- The rotating forearm of a robot: a gear turns it, and it carries the wrist.
- x = 0 is the rear face of the rear bearing; x runs toward the wrist.
- Bearings, 90 × 115 × 13 mm: at 0 to 13 and 183 to 196 mm.
- Gear: from −14 to 0 mm, bore 89 mm, key 5 mm wide and 10 mm long. A felt ring 80 × 100 mm seals against the tube's rear end at −21 mm.
- Wrist end: a plug flange with an 84 mm spigot 20 mm long and a 92 mm rim, seated at x = 588 mm and pinned by a 6 mm dowel at x = 576 mm.
- Zero mark: a drilled spot 3 mm across at x = 205 mm, in line with the dowel. It faces a mark on the housing when the joint stands at zero.
- Inside: turning shafts 20 mm across.
- Load: 30 N m of torque, 260 N m of bending at the front bearing. Of that, 100 N m comes from 150 N at the tool, 673 mm ahead of this bearing. Tool sag must stay small.
- 1,000 a year.

The tube hangs far out of its front bearing, so that is where the steel goes. Ahead of the bearing it is 100 mm outside with a 9.2 mm wall. With the part between the bearings, 150 N at the tool bends the tube by about 0.05 mm there. Over the last part it tapers to 92 mm, flush with the flange.

Between the bearings 90 mm is enough: 260 N m gives about 11 MPa. A 97 mm shoulder locates the front bearing by its inner ring.

The gear is shrunk on 89.05 mm, small enough to pass through both bearings when the tube is pushed in from the front. A shallow keyway and a groove for a spiral ring secure it. Both are kept shallow because the wall there is only 3.7 mm.

I turn it from seamless S355 tube, which saves boring out a solid bar. Both bearing seats and the gear's seat are cut in one chucking, so they run true.

The part in build123d (millimetres):

```python
"""Arm tube. z runs along it toward the wrist; z = -2 is the rear face of the rear bearing, the brief's x = 0."""

import math
from build123d import *

ELBOW_RISE = 120
DRAFT = 2
LEAD_IN = 0.5
TIGHT = 0.05
MARK_D = 3
MARK_DEPTH = 2


def polar(radius, angle, centre=(0, 0)):
    return centre[0] + radius * math.cos(math.radians(angle)), centre[1] + radius * math.sin(math.radians(angle))


NECK_R = 136
CASE_R = 135
STOP_R = 122
LUG_ANGLE = 70
HUB_R = 102
NOSE_END = 195
REAR_BEARING_X = -2
ROLL_KEY = (5, 10, -9, 42.6)
TUBE_END = 586
TUBE_PIN_X = 574
ARM_TUBE = ([(89 + TIGHT, -23, REAR_BEARING_X), (90, REAR_BEARING_X, 194), (97, 194, 197), (100, 197, 400), (100, 400, TUBE_END, 92)],
            [(81.6, -23, 564), (84, 564, TUBE_END)])
TUBE_GROOVE = (86.8, -17.1, -16)
FORK_GAP = 29
TILT_HALF = 28
RETAINER_T = 10
LEFT, LUG_WAY = (0, 1, 0), polar(1, LUG_ANGLE)
ZERO_MARKS = {"Base": ((0, NECK_R - 0.5, 142.5), LEFT), "Turntable": ((0, NECK_R - 2, 160), LEFT),
              "Left gear case": ((*polar(CASE_R + 2, 180 - LUG_ANGLE), 87), (-LUG_WAY[0], LUG_WAY[1], 0)),
              "Lower arm lug": ((LUG_WAY[0] * (STOP_R + 14), 60, LUG_WAY[1] * (STOP_R + 14)), (LUG_WAY[0], 0, LUG_WAY[1])),
              "Lower arm cheek": ((1.5 - HUB_R, 46, 0), (-1, 0, 0)), "Crank": ((HUB_R + 3, 0, 37), (0, 0, 1)),
              "Elbow housing": ((NOSE_END - 5, 66, ELBOW_RISE), LEFT), "Arm tube": ((50, 0, NOSE_END + 8), (1, 0, 0)),
              "Wrist fork": ((43.6, FORK_GAP + 4, 0), (1, 0, 0)), "Tilt housing": ((48, TILT_HALF, 0), LEFT),
              "Bearing retainer": ((TILT_HALF - 0.5, 0, RETAINER_T / 2), (1, 0, 0)), "Tool flange": ((25, 0, 76), (1, 0, 0))}


def outline(circles, inset=0):
    """The taut line round circles (x, y, r), which are given anticlockwise."""
    circles = [(x, y, r - inset) for x, y, r in circles]
    if len(circles) == 1:
        return Wire.make_circle(circles[0][2], Plane(origin=(*circles[0][:2], 0)))
    pairs = list(zip(circles, circles[1:] + circles[:1]))
    normals = [math.degrees(math.atan2(b[1] - a[1], b[0] - a[0]) - math.acos((a[2] - b[2]) / math.dist(a[:2], b[:2]))) for a, b in pairs]
    edges = []
    for (a, b), before, after in zip(pairs, normals[-1:] + normals, normals):
        middle = before + (after - before) % 360 / 2
        edges.append(Edge.make_three_point_arc(*(polar(a[2], angle, a) for angle in (before, middle, after))))
        edges.append(Edge.make_line(polar(a[2], after, a), polar(b[2], after, b)))
    return Wire(edges)


def block(circles, start, end, edge=0, inset=0, draft=DRAFT, on=Plane.XY):
    """A cast body that narrows by its draft from start to end, where its edge is rounded."""
    lean = abs(end - start) * math.tan(math.radians(draft))
    if len(circles) == 1 and draft:
        x, y, r = circles[0]
        body = Solid.make_cone(r - inset, r - inset - lean, abs(end - start), Plane(origin=(x, y, start), z_dir=(0, 0, end - start)))
    elif draft:
        body = Solid.make_loft([Pos(0, 0, start) * outline(circles, inset), Pos(0, 0, end) * outline(circles, inset + lean)], ruled=True)
    else:
        body = Solid.extrude(Face(Pos(0, 0, start) * outline(circles, inset)), (0, 0, end - start))
    if edge:
        body = body.fillet(edge, body.faces().sort_by(Axis.Z)[-1 if end > start else 0].edges())
    return on.location * body


def bosses(points, radius, start, end, edge=0, **words):
    return [block([(x, y, radius)], start, end, edge, **words) for x, y in points]


def holes(points, d, start, end, on=Plane.XY):
    add(bosses(points, d / 2, start, end, draft=0, on=on), mode=Mode.SUBTRACT)


def zero_mark(name):
    mouth, out = ZERO_MARKS[name]
    holes(MIDDLE, MARK_D, 1, -MARK_DEPTH, Plane(origin=mouth, z_dir=out))


def half_section(steps):
    """The (r, z) corners of a turned piece, with a lead-in on each square outside corner."""
    outside, inside = ([p for d, z0, z1, *cone in side for p in ((d / 2, z0), ((cone or [d])[0] / 2, z1))] for side in steps)
    low, high = outside[0][1], outside[-1][1]
    if not inside or inside[0][1] > low:
        inside = [(0, low), (0, inside[0][1] if inside else high)] + inside
    points = list(dict.fromkeys(outside + inside[::-1]))
    section = []
    for a, b, c in zip(points[-1:] + points, points, points[1:] + points[:1]):
        before, after = Vector(b) - Vector(a), Vector(c) - Vector(b)
        if b[0] and before.normalized().cross(after.normalized()).Z > 0.99 and min(before.length, after.length) > 2 * LEAD_IN:
            section += [tuple(Vector(b) + way.normalized() * LEAD_IN)[:2] for way in (-before, after)]
        else:
            section.append(b)
    return section


def revolved(points):
    return Solid.revolve(Face(Wire.make_polygon([(r, 0, z) for r, z in points])), 360, Axis.Z)


def turned(steps):
    add(revolved(half_section(steps)))


def sleeve(outside, inside, start, end):
    return revolved([(inside / 2, start), (outside / 2, start), (outside / 2, end), (inside / 2, end)])


def key_shape(key, height):
    width, length, place, floor = key
    return block([(0, place + s * (length - width) / 2, width / 2) for s in (-1, 1)], floor, floor + height, draft=0, on=Plane.YZ)


ALONG = Plane.YZ  # seen from the tube's side; heights run along +x, out from its axis
MIDDLE = [(0, 0)]

with BuildPart() as tube:
    turned(ARM_TUBE)
    add([sleeve(92, *TUBE_GROOVE), key_shape(ROLL_KEY, 3)], mode=Mode.SUBTRACT)
    holes([(0, TUBE_PIN_X)], 6, 38, 50, ALONG)
    zero_mark("Arm tube")

result = tube.part
```
